A fitter tightens this screw from above to close a wire clamp in a terminal block. It turns with its tip on a copper bar while the clamp climbs its thread. Heights are from the bar's top.

- The clamp is tapped M4 x 0.7. The top of its thread moves from 2.65 mm to 8.2 mm.
- A plastic bore, 6.15 mm across, starts at 11.1 mm and ends at 18.5 mm. One side has a flat 2.75 mm from the axis, up to 15.6 mm.
- The screw is pushed in through this bore and must not drop out when fully undone.
- Drive: ISO 2380 blade, 1.0 x 5.5 mm, at 1.2 N m and at most 1.9 N m. Thrust reaches 2.4 kN.
- The top stays at least 4 mm below the bore's mouth, away from fingers.

Quantity: 4,000,000 a year.

Captivity shapes the head. A rim 6.1 mm across fits the 6.15 mm bore but overlaps the flat by 0.3 mm. It snaps past on the way in and comes to rest with its top at 9.65 mm, 1.45 mm below the bore. Undone, the screw leaves the clamp's thread after rising 2.65 mm, while the rim is still gripped by the flat.

The shank is 9.2 mm long and threaded for 8.5 mm, so the clamp at 8.2 mm never runs out of thread. At 2.4 kN the M4 core, 7.7 mm², sees about 310 MPa below the clamp. Above it, 1.9 N m twists the core, 3.14 mm across, at about 310 MPa in shear, which weighs like 540 MPa in tension. 23MnB4 hardened to class 8.8 yields at 640 MPa, so it holds, but with little to spare.

Above the rim the head is 5.3 mm across, with a slot 1.2 mm wide and 1.4 mm deep for the blade. The head is 2.5 mm high, rim included, which leaves 1.1 mm under the slot. With the tip on the bar, its top lies 6.8 mm below the bore's mouth. Fully undone, the top rises to 14.35 mm, still 4.15 mm below the mouth. With a 10.5 mm shank and a 3 mm head it would rise to 16.15 mm, only 2.35 mm below the mouth, and miss the 4 mm by 1.65 mm. Four million a year calls for cold heading in two blows, then slotting, thread rolling, hardening and zinc plating. A 0.3 mm chamfer at the tip starts the thread.

CAD program (build123d, mm):

```python
"""Clamping screw."""

from build123d import *

# Shank and head are short, so that the top stays 4 below the bore's mouth when the screw is undone and 2.65 higher
THREAD, PITCH, SHANK_L, BLANK_D, RIM_D, RIM_H = 4, 0.7, 9.2, 3.55, 6.1, 0.45
HEAD_D, HEAD_H, EDGE_R, SLOT_W, SLOT_DEPTH, TIP = 5.3, 2.5, 0.2, 1.2, 1.4, 0.3
SCREW_L, THREAD_L, RIM_TOP = SHANK_L + HEAD_H, SHANK_L - PITCH, SHANK_L + RIM_H
RIM = [(HEAD_D / 2, SHANK_L), (RIM_D / 2, SHANK_L + EDGE_R), (RIM_D / 2, RIM_TOP), (HEAD_D / 2, RIM_TOP)]
CUT = Mode.SUBTRACT


def outline(corners):
    """A face through corners (u, v), or (u, v, radius) where they are round."""
    face = Face(Wire.make_polygon([c[:2] for c in corners]))
    for u, v, radius in (c for c in corners if len(c) == 3):
        face = face.fillet_2d(radius, face.vertices().sort_by_distance((u, v))[:1])
    return face if face.normal_at().Z > 0 else -face


with BuildPart() as screw:
    with BuildSketch(Plane.XZ):
        add(outline([(0, 0), (THREAD / 2 - TIP, 0), (THREAD / 2, TIP), (THREAD / 2, THREAD_L), (BLANK_D / 2, THREAD_L), (BLANK_D / 2, SHANK_L, EDGE_R),
                     *RIM, (HEAD_D / 2, SCREW_L, EDGE_R), (0, SCREW_L)]))
    revolve(axis=Axis.Z)
    with Locations((0, 0, SCREW_L)):
        Box(HEAD_D, SLOT_W, 2 * SLOT_DEPTH, mode=CUT)

result = screw.part
```
